- Job: seal one wall opening of an insulated electrical box to IP65 against a flat flange plate or the next box, which is drawn down onto the wall face.
- Datum: middle of the opening, in the wall face; x along the wall, y toward the box's front, depth into the wall.
- Groove: 4 mm wide and 4 mm deep round a rectangle of 253 x 98 mm, with inner corners of 3.5 mm radius.
- The groove's front run has a stepped pocket in its floor near each end, from y = 49.1 to 52.5. Each reaches out to |x| = 125.3, and in to 112 down to 7 mm deep, 119 down to 11, and 121.5 down to 14.
- These pockets must not stay open under the seal.
- Indoor wall, -25 to +40 °C.
- 8,000 a year.

The plate stops on the wall face, so the seal has to give way by whatever stands out of the groove. A solid rubber filling the 4 mm groove would have nowhere to go. Polyurethane foam compresses in volume, so I use that, moulded as one closed loop with no joint to leak, and glued in.

The section is 4 mm wide and 5.5 mm deep. It stands 1.5 mm proud, which gives 1.5 / 5.5 = 27% squeeze when the plate lands. Both outer edges are rounded to 1.5 mm. That leaves a crown 1 mm wide, which meets the plate first and seals at a low force.

Two stepped feet under the front run fill the pockets, down to 14 mm. They close the voids under the seal, and they also place the limp loop in its groove while the glue sets. Over them the foam is 8.5 to 15.5 mm deep, so the same 1.5 mm squeezes it by only 18 to 10%, too little to rely on against a water jet. The feet must therefore be glued to the pockets' walls over their full depth: held there they sink little, and the band above them takes most of the squeeze.

The model, in CadQuery:

```python
"""Short gasket. Y = 0 lies at the back of the box, 56 mm behind the opening's middle; Z = 0 is the wall face, and Z points into the wall."""

import cadquery as cq

DRAFT = 0.5
WIDTH = 640
SHORT_WALL = WIDTH / 2
OPENING_MARGIN = 36
OPENING_BACK = 9.5
OPENING_FRONT = 102.5
GASKET_LIP = 2.5
GASKET_W = 4
GASKET_R = 3.5
GASKET_SUNK, GASKET_PROUD = 4, 1.5  # a flange plate squeezes it by 27%, and by less over the feet
SEAL_CORING = ((12, 7), (5, 11), (2.5, 14))  # from the opening's end, and depth
SEAL_CORING_END, GASKET_FOOT_W = 1.3, 3.4


def opening_block(wall, grow, r):
    return (
        cq.Workplane("XY", origin=(0, (OPENING_BACK + OPENING_FRONT) / 2, -GASKET_PROUD))
        .rect(wall - 2 * OPENING_MARGIN + 2 * grow, OPENING_FRONT - OPENING_BACK + 2 * grow)
        .extrude(GASKET_SUNK + GASKET_PROUD)
        .edges("|Z")
        .fillet(r)
    )


def gasket_band(wall):
    return opening_block(wall, GASKET_LIP + GASKET_W, GASKET_R + GASKET_W).cut(
        opening_block(wall, GASKET_LIP, GASKET_R)
    )


def gasket_feet(wall):
    """Two stepped feet place a wall gasket, and fill the pockets in the groove's floor. Z points into the wall"""
    half, low = wall / 2 - OPENING_MARGIN, OPENING_FRONT + GASKET_LIP + 0.1
    feet = cq.Workplane("XY")
    for s in (-1, 1):
        for back, depth in SEAL_CORING:
            x = s * (half + (SEAL_CORING_END - back) / 2)
            step = (
                cq.Workplane("XY", origin=(x, low + GASKET_FOOT_W / 2, GASKET_SUNK))
                .rect(back + SEAL_CORING_END, GASKET_FOOT_W)
                .extrude(depth - GASKET_SUNK, taper=DRAFT)
            )
            feet = feet.union(step)
    return feet


wall = SHORT_WALL

gasket = gasket_band(wall).faces("<Z").edges().fillet(GASKET_W / 2 - 0.5)

result = gasket.union(gasket_feet(wall))
```
